This is the turning core of a cabinet lock: a key turns it 90° from outside, and it turns a cam inside the door. Depths run inward from the door's outer face, along the lock's axis.

- The fixed housing stands 4.5 mm proud of the door. Its bore tapers from 15.9 mm at the front to 15.5 mm at a seat 7 mm deep. From there a narrower bore tapers from 12.25 to 11.7 mm, and ends 23.4 mm deep.
- A 12 x 1.5 mm O-ring lies on the seat. Squeeze it to 1.2 mm: it seals the lock and holds it where it is left.
- The cam is 3 mm thick with a 7.2 mm square hole. Its front face belongs 23.5 mm deep. It must sit tight, and come off from behind.
- The key is a 5 mm double-bit type. It must engage below the housing's rim.
- Torque reaches 3 N m.
- 2,000 a year, IP54, indoors.

Key profile, collar, shaft and square lie in line on one axis, so the insert is a zinc die casting, chrome plated, with 1° of draft on all but the short square. Only its M4 hole is drilled and tapped afterwards, where the die has cored it.

The 15.2 mm collar has its underside 5.8 mm deep, 1.2 mm above the housing's seat, which gives the O-ring its squeeze. Below it the shaft tapers from 12.1 mm along with the bore, so the play stays about 0.1 mm all round.

The shaft ends in a shoulder at 23.5 mm, where the cam seats. The 7 mm square beyond is 2.8 mm long, 0.2 mm less than the cam's thickness. A screw and washer therefore clamp the cam and not the square's end.

The key grips a 5 mm pin with two wings, 11 mm across. Even without the wings, 3 N m twists the pin with 3,000 / (0.196 x 5³) = 122 MPa, which die-cast zinc bears.

The pin ends 0.5 mm below the housing's rim.

CAD program (OpenSCAD, mm):

```openscad
// Lock insert.

$fn = 96;

DEPTH = 200;
SHEET = 1.5;
BODY_DEPTH = 178;
LOCK_HEAD_H = 4.5;
LOCK_SEAT = -7;
SQUARE = 7;
CAM_Z = BODY_DEPTH - SHEET - DEPTH;
CAM_T = 3;
O_RING_SQUEEZED = 1.2;
COLLAR_D = 15.2;
COLLAR_Z = LOCK_SEAT + O_RING_SQUEEZED;
INSERT_BORE = 13;

DRAFT = 1;
end = CAM_Z - CAM_T + 0.2;
collar_top = COLLAR_Z + 3;
eps = 0.01;

// How far a drafted side moves in over a height.
function taper(h) = h * tan(DRAFT);

// Collar, body and key pin, each narrowing away from the collar's underside or top.
module turned() {
    pin_top = LOCK_HEAD_H - 0.5;
    rotate_extrude()
        polygon([
            [0, CAM_Z],
            [12.1 / 2 - taper(COLLAR_Z - CAM_Z), CAM_Z],
            [12.1 / 2, COLLAR_Z],
            [COLLAR_D / 2, COLLAR_Z],
            [COLLAR_D / 2 - taper(collar_top - COLLAR_Z), collar_top],
            [5 / 2, collar_top],  // for a 5 mm double-bit key
            [5 / 2 - taper(pin_top - collar_top), pin_top],
            [0, pin_top]
        ]);
}

module key_bits() {
    size = [11, 2];
    h = LOCK_HEAD_H - 1.5 - collar_top;
    rotate([0, 0, 45])
        translate([0, 0, collar_top - eps])
            linear_extrude(height = h + eps,
                           scale = [1 - 2 * taper(h) / size[0], 1 - 2 * taper(h) / size[1]])
                square(size, center = true);
}

module cam_square() {
    translate([0, 0, end])
        linear_extrude(height = CAM_Z - end + 1)
            offset(r = 1)
                square(SQUARE - 2, center = true);
}

module bore() {
    depth = COLLAR_Z - end;
    translate([0, 0, end]) {
        cylinder(h = depth, r1 = 3.1 / 2, r2 = 3.1 / 2 - taper(depth));
        cylinder(h = INSERT_BORE, d = 3.3);
        translate([0, 0, -eps])
            cylinder(h = INSERT_BORE - 3 + eps, d = 4);  // M4
    }
}

difference() {
    union() {
        turned();
        cam_square();
        key_bits();
    }
    bore();
}
```
